A steel bolt rises through a 2 mm sheet shelf to block a breaker truck. The sheet alone can't hold it upright, so guides are needed on both faces. This is the lower one. Datum: centre of the bolt's slot in the shelf.
- Bolt: 20 mm wide across the truck's travel, 12 mm thick along it. As it slides it leans sideways by up to 19° about the shelf.
- A truck forced against it pushes with 5.8 kN (estimate), 17 mm above the shelf's top.
- The upper guide is 8 mm thick. It has four M8 threads, 14 mm to each side and 75 mm to front and rear; the shelf has matching holes.
- Under the slot 10 mm of height stays free; below that a lever swings.
- Indoors, with condensation. 1,500 a year.

The truck tries to tip the bolt over the upper guide's top edge, and this plate catches the lower end. The push acts 9 mm above that edge. With 8 mm of thickness the plate's lower edge lies 8 + 2 + 8 = 18 mm below it, so the plate bears 5.8 × 9 / 18 = 2.9 kN. At 5 mm it would be 3.5 kN. At 10 mm it would be only 2.6 kN, but the plate would fill all of the 10 mm that stays free and leave the lever no clearance: rolled plate can be a few tenths too thick, and the lever would then strike it. At 8 mm the lever has 2 mm. The M8 × 20 bolts need a 1.6 mm washer under each head, so that they stand only 0.4 mm out of the upper guide, under the truck.

The slot measures 12.5 mm along the travel, close to the 12 mm bolt, so the bolt can hardly tilt before both guides bear. Across the travel it is 32 mm long. Leaning by 19°, the bolt reaches 13.7 mm from the centre at the plate's lower face, and the slot gives 16.

Four 9 mm holes let M8 bolts pass up through the shelf into the upper guide, which clamps the sheet between two plates. The outline is 52 × 180 mm. Laser-cut mild steel, zinc plated, is enough.

CAD program (OpenSCAD, mm):

```openscad
// Guide backing. Its origin is the slot's centre on the face against the shelf's underside;
// z points down, and x runs across the truck's travel.

$fn = 96;

eps = 0.01;

clear_8 = 9;
truck_bolt_w = 20;
truck_bolt_t = 12;
bolt_guide = [52, 180];
bolt_backing_t = 8;  // leaves 2 to the lever that swings below
bolt_guide_bolts = [for (x = [-14, 14], y = [-75, 75]) [x, y]];

t = bolt_backing_t;
hole = clear_8;

module rounded_rectangle(size, radius) {
    offset(r = radius)
        square([size[0] - 2 * radius, size[1] - 2 * radius], center = true);
}

difference() {
    linear_extrude(t)
        rounded_rectangle(bolt_guide, 6);

    translate([0, 0, -eps])
        linear_extrude(t + 2 * eps) {
            rounded_rectangle([truck_bolt_w + 12, truck_bolt_t + 0.5], 1);
            for (p = bolt_guide_bolts)
                translate(p)
                    circle(d = hole);
        }
}
```
